A housing is wanted for the bearings of a 5 mm lead screw in a compact positioning stage; it takes 40 N of thrust both ways and an estimated 200 N at the stops. With the origin on the screw's axis at the housing's bearing end, a bearing pair of 9 mm outer diameter lies from x 1 to 9, a 6.6 mm locknut follows up to 13.2, then a 10 mm coupling from 13.5 onward, whose set screw at 15.3 is turned from above; a cover is held by four M2 screws at y ±5.6, z ±4.3. Below lies a pocket of 26.15 x 15.05 mm with 2.75 mm corners, its floor at z -7.5 and its rim at z -6.5, with M2.5 screws rising at x 10.8, y ±5.4, while a moving table passes at z 7.2 and the motor's mount begins at x 26.2; the yearly need is 500.

Bearing bore and sole must be parallel, so both belong to one piece of 6061-T6. The sole and sides are milled first, and the bearing seat is bored from them.

The block is 26.1 x 15 mm and reaches 6.5 mm above the axis, 0.7 mm under the moving table. Its lowest part is a tenon with 3 mm corners, which clear the pocket's 2.75 mm ones. The square body starts 0.2 mm above the pocket's rim, so only the tenon's sole seats.

The 9 mm bore is 9 mm deep and ends on a shoulder with a 7.4 mm hole. The shoulder takes the outer rings' thrust toward the motor, and the locknut passes through the hole with 0.4 mm all round. The other way, the cover takes the thrust: it reaches 1 mm into the bore, up to the rings, and passes the load to its four M2 screws. From the other end an 11 mm bore makes room for the coupling. It leaves a roof of only 1 mm, which carries no bearing load. A 3 mm hole in that roof lets the key reach the set screw.

The model, in build123d:

```python
"""Motor block. Its origin is on the axis, at the bearing end."""

from math import radians, tan
from build123d import *

AXIS_Z = 12  # height of the lead screw above the underside of the stage; in this part the axis is at z 0
LEAD_IN = 0.3
SMALL_BREAK = 0.2
THREAD_MOUTH = 0.1
PITCH = {2: 0.4, 2.5: 0.45, 3: 0.5}  # ISO metric coarse
FLOOR_H = 5.5
MOTOR_X = 42.5
BARREL_END = 9.3
FLOOR_GAP = 0.2
BLOCK_X, SEAM = 7, 0.1
BLOCK_L = MOTOR_X - BARREL_END - SEAM - BLOCK_X
NECK_W, NECK_TOP, NECK_KEY_HOLE_D = 15, 6.5, 3
TENON_DEPTH, TENON_R = 1, 3  # its sole stands on the floor of the pocket
SOLE_Z = FLOOR_H - TENON_DEPTH - AXIS_Z
BLOCK_SCREW_X, BLOCK_SCREW_Y, BLOCK_THREAD, BLOCK_DRILLED = 10.8, 5.4, 5.1, 6.5  # from the underside
BLOCK_SCREWS = [(BLOCK_SCREW_X, way * BLOCK_SCREW_Y) for way in (-1, 1)]
SEAT_DEPTH, SHOULDER_BORE, COUPLING_BORE, COUPLING_BORE_DEPTH = 9, 7.4, 11, 12.9
BEARING_D = 9
RETAINER_H = 12.4
RETAINER_R = 1.9
RETAINER_SCREWS = [(u * (NECK_W / 2 - RETAINER_R), v * (RETAINER_H / 2 - RETAINER_R)) for u, v in ((1, 1), (1, -1), (-1, -1), (-1, 1))]
RETAINER_THREAD, RETAINER_DRILLED = 4.8, 6
COUPLING_X = MOTOR_X - 22
COUPLING_L = 20
SET_SCREW_IN = 1.8
SET_SCREWS_X = [COUPLING_X + SET_SCREW_IN, COUPLING_X + COUPLING_L - SET_SCREW_IN]
DOWN = (Align.CENTER, Align.CENTER, Align.MAX)


def point_length(d):
    """Length of a twist drill's 118 degree point."""
    return d / 2 / tan(radians(59))


def plain_hole(d, depth, lead_in=LEAD_IN):
    """Sinks a hole with a chamfered mouth at each current location."""
    Cylinder(d / 2, depth, align=DOWN, mode=Mode.SUBTRACT)
    if lead_in:
        Cone(d / 2, d / 2 + lead_in, lead_in, align=DOWN, mode=Mode.SUBTRACT)


def blind_thread(d, depth, drilled):
    """Sinks a tapped hole, with its core hole and drill point, at each current location."""
    core = d - PITCH[d]
    plain_hole(d, depth, THREAD_MOUTH)
    plain_hole(core, drilled, 0)
    with Locations((0, 0, -drilled)):
        Cone(0, core / 2, point_length(core), align=DOWN, mode=Mode.SUBTRACT)


tenon_top = SOLE_Z + TENON_DEPTH + FLOOR_GAP
with BuildPart() as block:
    with BuildSketch(Plane.XY.offset(SOLE_Z)):
        RectangleRounded(BLOCK_L, NECK_W, TENON_R, align=(Align.MIN, Align.CENTER))
    extrude(amount=tenon_top - SOLE_Z)
    chamfer(block.edges().group_by(Axis.Z)[0], LEAD_IN)
    with Locations((0, 0, tenon_top)):
        Box(BLOCK_L, NECK_W, NECK_TOP - tenon_top, align=(Align.MIN, Align.CENTER, Align.MIN))
    chamfer(block.edges().group_by(Axis.Z)[-1], SMALL_BREAK)
    # Bearing seat, its shoulder and the retainer's threads
    with Locations(Plane.ZY):
        plain_hole(BEARING_D, SEAT_DEPTH)
        plain_hole(SHOULDER_BORE, BLOCK_L, 0)
        with Locations([(z, y) for y, z in RETAINER_SCREWS]):
            blind_thread(2, RETAINER_THREAD, RETAINER_DRILLED)
    # Coupling room, and the key hole over its set screw
    with Locations(Plane.YZ.offset(BLOCK_L)):
        plain_hole(COUPLING_BORE, COUPLING_BORE_DEPTH, 0)
        with Locations((0, 0, -COUPLING_BORE_DEPTH)):
            Cone(0, COUPLING_BORE / 2, point_length(COUPLING_BORE), align=DOWN, mode=Mode.SUBTRACT)
    with Locations((SET_SCREWS_X[0] - BLOCK_X, 0, NECK_TOP)):
        plain_hole(NECK_KEY_HOLE_D, NECK_TOP)
    with Locations([Location((x, y, SOLE_Z), (180, 0, 0)) for x, y in BLOCK_SCREWS]):
        blind_thread(2.5, BLOCK_THREAD, BLOCK_DRILLED)

result = block.part
```
